The housing of a robot joint and the steel clamp in front of it turn against each other, with a narrow gap between them. We want a ring there so that metal can never touch metal. Take the housing's mouth as z = 0, positive into the housing.

The housing has a seat 143.6 mm across and 3 deep, ending in a small step. The clamp's flat face lies at z = -1.0 and spans radii from 59.4 to 73. Through the middle turns an aluminium neck 118 mm across. Tolerances and play can bring the clamp up to 0.45 nearer. They turn at up to 120°/s, mostly without touching. Some gear grease may reach the ring, and it must not need any itself. Two joints of this size per arm make 6,000 a year.

PTFE runs dry against steel and doesn't mind grease, so it suits a ring that touches only now and then. At 6,000 a year a plain ring is turned in two chuckings, with no mould to pay for.

It is 3.3 mm thick in a seat 3 deep, so it stands 0.3 proud of the housing. That leaves 0.7 mm to the clamp. When the clamp comes 0.45 nearer, 0.25 mm of air remains, and the ring causes no drag as long as it sits against its step. If anything moves farther than that, the clamp meets PTFE before it can meet the housing.

The outside is 143.68 mm, 0.08 over the seat. The soft ring presses in and needs no screws or glue, and the step behind it stops it. The press holds it for assembly only: PTFE shrinks about five times as much as the aluminium housing, so 6 K of cooling frees it. Then step and clamp keep it shut in. It can slide out by 0.7 mm at most, with 2.3 mm still in the seat, and at worst rubs lightly on the clamp. The bore is 120 mm, because a close one of 118.2 mm would be too tight. Pressing the ring in closes the bore by about 0.09 mm, which would leave 0.06 mm all round the turning neck, and the seat lets warm PTFE grow only inward: pressed in at 20 °C, it would meet the neck at about 50 °C and drag. The 120 mm bore leaves about 0.9 mm all round when warm and still closes most of the way into the joint.

CAD program (CadQuery, mm):

```python
"""Large slide ring. The housing's mouth, z = 0 in the brief, is at z = -80.5 here; +z runs into the housing in both."""

import cadquery as cq

SOFT_PRESS = 0.08
LEAD = 0.3
SEAM_PLAY = 1
RING_PLAY = 0.7
SLIDE_RING = 3

# z runs along the joint's axis from the side port's centre toward the cap, x out of the port.
out = 87
clamp_w, rim_r, vee = 11, 62, 3
gear_d = 142

half_gap = clamp_w / 2 + SEAM_PLAY
neck_r = rim_r - vee
mouth = half_gap - out


def slide_ring():
    """Shut in between its step and the clamp. It stands proud of the housing's mouth, so that metal never meets metal; the parts between stray by 0.45 at most.
    The bore is 1 clear of the neck all round, as warm PTFE can grow only inward."""
    inner, outer = 2 * neck_r + 2, gear_d + 1.6 + SOFT_PRESS
    start, end = mouth - SEAM_PLAY + RING_PLAY, mouth + SLIDE_RING
    return (
        cq.Workplane("XY", origin=(0, 0, start))
        .circle(outer / 2)
        .circle(inner / 2)
        .extrude(end - start)
        .edges("%CIRCLE")
        .chamfer(LEAD)
    )


result = slide_ring()
```
